Design the piece that locks a 10 mm spindle in its yoke, at each end of a clinostat's sample table; with two in a machine, that makes 120 a year. From the spindle's axis, a flat on the spindle faces forward at 4.5 mm. The yoke has a notch 28.2 mm wide and 12 mm long, whose floor lies at 4.2 mm, with M3 threads 9 deep at 9 mm on each side of the axis. A sensor arm passes in front at 14 mm. The joint carries 1.03 N·m steadily and 2 N·m at peak, turning both ways without play, at 37 °C and 95 % humidity.

The joint reverses, so the spindle must be squeezed and not merely keyed. A plain block, 28 × 12 × 7.5 mm, lies on the flat and is pulled down by two M3 screws. The floor is 0.3 mm below the flat, so the block never bottoms and all the screws' force reaches the spindle.

With about 1 kN in each screw, the flat's edge, 2.2 mm off centre, resists 2000 × 0.0022 = 4.4 N·m before the block lifts: twice the peak. Bending at the middle is at most 1000 × 9 / (12 × 7.5² / 6) = 80 MPa, a third of what aluminium 6061-T6 takes.

The front face ends 12 mm from the axis, 2 mm short of the passing arm, so the screws are countersunk. The block is milled and anodised.

The model, in FreeCAD:

```python
"""Spindle clamp. Its front face is z = 0, with z forward; y runs along the spindle, whose axis lies at z = -12."""

import FreeCAD as App
import Part
from FreeCAD import Vector

YOKE_W = 24
YOKE_IN = 94
YOKE_OUT = 106
CLAMP_W = 28
CLAMP_SCREW = 9
SPINDLE_FLAT = 4.5
CLEAR = {2.5: 2.9, 3: 3.4, 4: 4.5, 5: 5.5}
SUNK_HEAD = 2.24  # ISO 10642, times the thread's diameter


def countersunk(d, depth):
    head = SUNK_HEAD * d
    sink = (head - CLEAR[d]) / 2
    cone = Part.makeCone(CLEAR[d] / 2, head / 2, sink, Vector(0, 0, -sink))
    shank = Part.makeCylinder(CLEAR[d] / 2, depth - sink, Vector(0, 0, -depth))
    return cone.fuse(shank)


width = YOKE_OUT - YOKE_IN
depth = YOKE_W / 2 - SPINDLE_FLAT
clamp = Part.makeBox(CLAMP_W, width, depth, Vector(-CLAMP_W / 2, -width / 2, -depth))
hole = countersunk(3, depth)
for x in (-CLAMP_SCREW, CLAMP_SCREW):
    clamp = clamp.cut(hole.translated(Vector(x, 0, 0)))

result = clamp.removeSplitter()
Part.show(result)
```
